In a camera gimbal, two legs reach forward from a cross beam to the pods that hold the camera's tilt axis. We need the link between beam and pod, two per gimbal and 100 a year.

Distances run from the tilt axis back along the leg:
- pod socket: 20.15 mm bore, from 38 to 56 mm
- beam socket: 20.15 mm bore, from 84 to 106 mm
- 3 mm dowels enter across the leg at 48 and 96 mm, parallel to each other; they set the pod's angle to the beam

Each leg carries up to 50 N at the tilt axis, and one also takes 1.4 N m from the tilt motor. A four-core cable about 2.5 mm thick must run inside from end to end. Everything is glued once, in a jig. The shop can't cut carbon fibre. Keep it light: the roll motor has to swing it.

With two round sockets and a cable inside, this is a length of tube. I saw it from 20 mm phenolic laminate tube with a 2 mm wall. It is lighter than aluminium, bonds well and needs no coating.

The worst section is at the beam socket's mouth: 50 N x 84 mm plus 1.4 N m makes 5.6 N m. Over a section modulus of 464 mm³ that is 12 MPa, low for this laminate. The 16 mm bore leaves ample room for the cable.

The length is 67.6 mm, which leaves 0.2 mm to each socket's floor. The full 68 mm from floor to floor would leave no end play, and a tube sawn slightly long would hold its holes off the dowels. The sockets leave 0.15 mm on the diameter for glue.

Two 3.05 mm holes cross the tube, 9.8 mm from each end and 48 mm apart, like the dowels. Both are drilled in one set-up, because any twist between them would tilt the pod. They are 0.05 mm over the dowels' size, so the dowels slide in without splitting the laminate, and they lie inside the sockets, where metal supports the wall.

CAD program (CadQuery, mm):

```python
"""Yoke tube, along z: z = 0 is the floor of the pod's socket, 38 mm behind the tilt axis."""

import cadquery as cq

TUBE_WALL = 2
DOWEL_D = 3
KEY_PLAY = 0.05
YOKE_TUBE_D = 20
YOKE_TUBE_Y = (38, 106)  # the sockets' floors
END_GAP = 0.2  # from each end to its socket's floor, so that the dowels alone set the tube's place
YOKE_DOWEL_Y = (YOKE_TUBE_Y[0] + 10, YOKE_TUBE_Y[1] - 10)

ends = (END_GAP, YOKE_TUBE_Y[1] - YOKE_TUBE_Y[0] - END_GAP)

tube = (
    cq.Workplane("XY", origin=(0, 0, ends[0]))
    .circle(YOKE_TUBE_D / 2)
    .circle(YOKE_TUBE_D / 2 - TUBE_WALL)
    .extrude(ends[1] - ends[0])
)

dowel_holes = (
    cq.Workplane("YZ")
    .pushPoints([(0, y - YOKE_TUBE_Y[0]) for y in YOKE_DOWEL_Y])
    .circle((DOWEL_D + KEY_PLAY) / 2)
    .extrude(YOKE_TUBE_D, both=True)
)

result = tube.cut(dowel_holes)
```
